A drone's wing has a hollow with constant section at ten places, and each needs the same rib: 500 a year. Positions in mm: x aft from the leading edge, z up from the chord line.

- Wing section: NACA 3413, chord 271, thickened evenly to a 3 mm trailing edge. Skins are 3.5 thick, and the hollow runs from x 8 to 207.
- Members that pass through: a Ø20 tube at x 40, z 4.7; a 22 mm square spar at x 88, z 7.7; a Ø10 tube at x 198, z 5.6. The Ø20 tube is absent at four of the places.
- Cables: a bundle 54 wide and 8 high, centred at x 135, z 10.
- Air load: 23 N from the skins into the spars.
- The rib is bonded to skins and spars, and the spars are threaded through after it stands in place.

At 500 a year and 23 N each, the rib should be quick to cut and light. I laser-cut it from 3 mm plywood as one flat profile. It follows the inside of the skins with 0.15 mm for glue.

The three openings are 0.3 mm larger than their members, so the spars slide through and are then bonded. All ten ribs have the Ø20.3 hole, even where no tube passes, which keeps one shape for every place.

A 62 x 15 window between the spars passes the cables. It leaves at least 3 mm of wood above and below. The webs are thinnest round the two round tubes, barely 2 mm, and about 3 mm round the square spar. These strips are fragile until the rib is glued in. After that the skins support them along their whole length.

The model, in CadQuery:

```python
"""Rib. x runs aft from the drone's nose, with the wing's leading edge at x = 372; z is up from the chord line."""

import math
import cadquery as cq

BOND = 0.15  # glue line
FIT = 0.3  # play of cut and printed slots and sockets
PLY = 3


class Foil:
    def __init__(self, thick, camber, nose, stations):
        self.thick = thick
        self.camber = camber
        self.nose = nose
        self.stations = stations


SKIN = 3.5
TRAILING = 3  # the least trailing edge that foam fills
WING = Foil(0.13, 0.03, 8, ((0, 372, 643, 579), (665, 372, 643, 579), (1250, 372, 583, 519)))
SPAR_X = 460
SPAR_Z = 7.7
SPAR = 22
REAR_SPAR_X = 570
REAR_SPAR_Z = 5.6
ROUND_SPAR = 10
TORQUE_X = 412
TORQUE_Z = 4.7
TORQUE_D = 20
CABLE_WAY_X = (476, 538)


def plan(foil, y):
    """Leading edge, trailing edge and the hollow's rear wall at span y."""
    a, b = foil.stations[-2:] if y > foil.stations[-2][0] else foil.stations[:2]
    return [u + (v - u) * (y - a[0]) / (b[0] - a[0]) for u, v in zip(a[1:], b[1:])]


def ordinate(foil, u, chord, side):
    """Height of a NACA four-digit section's upper (1) or lower (-1) face at a share u of its chord."""
    half = 5 * foil.thick * (0.2969 * math.sqrt(u) - 0.126 * u - 0.3516 * u ** 2 + 0.2843 * u ** 3 - 0.1036 * u ** 4)
    camber = foil.camber * (1 - ((u - 0.4) / (0.4 if u < 0.4 else 0.6)) ** 2)
    return chord * (camber + side * half) + side * u * TRAILING / 2


def height(foil, x, y, side, wall=0):
    lead, trail, _ = plan(foil, y)
    here, beyond = (ordinate(foil, (v - lead) / (trail - lead), trail - lead, side) for v in (x, x + 0.1))
    return here - side * wall * math.hypot(1, (beyond - here) / 0.1)


def lining(foil, y, wall):
    """The outline of a panel's hollow at span y."""
    lead, _, rear = plan(foil, y)
    first, last = lead + foil.nose + wall - SKIN, rear - wall + SKIN
    steps = [(i / 12) ** 1.5 for i in range(13)]
    places = [first + (last - first) * step for step in steps]
    upper, lower = ([(x, height(foil, x, y, side, wall)) for x in places] for side in (1, -1))
    return (
        cq.Workplane("XZ")
        .spline(upper, parameters=steps)
        .lineTo(*lower[-1])
        .spline(lower, parameters=steps)
        .moveTo(*lower[0])
        .lineTo(*upper[0])
        .wire()
    )


y = 0
thick = PLY

web = lining(WING, y + thick / 2, SKIN + BOND).extrude(thick / 2, both=True)

first, last = CABLE_WAY_X
low = max(height(WING, x, y, -1, SKIN) for x in (first, last)) + PLY
high = min(height(WING, x, y, 1, SKIN) for x in (first, last)) - PLY
window = (
    cq.Workplane("XY")
    .box(last - first, 2 * thick, high - low)
    .edges("|Y")
    .fillet(3)
    .translate(((first + last) / 2, 0, (low + high) / 2))
)

spar_ways = (
    cq.Workplane("XZ")
    .moveTo(SPAR_X, SPAR_Z)
    .rect(SPAR + FIT, SPAR + FIT)
    .moveTo(REAR_SPAR_X, REAR_SPAR_Z)
    .circle((ROUND_SPAR + FIT) / 2)
    .moveTo(TORQUE_X, TORQUE_Z)
    .circle((TORQUE_D + FIT) / 2)
    .extrude(thick, both=True)
)

result = web.cut(window).cut(spar_ways)
```
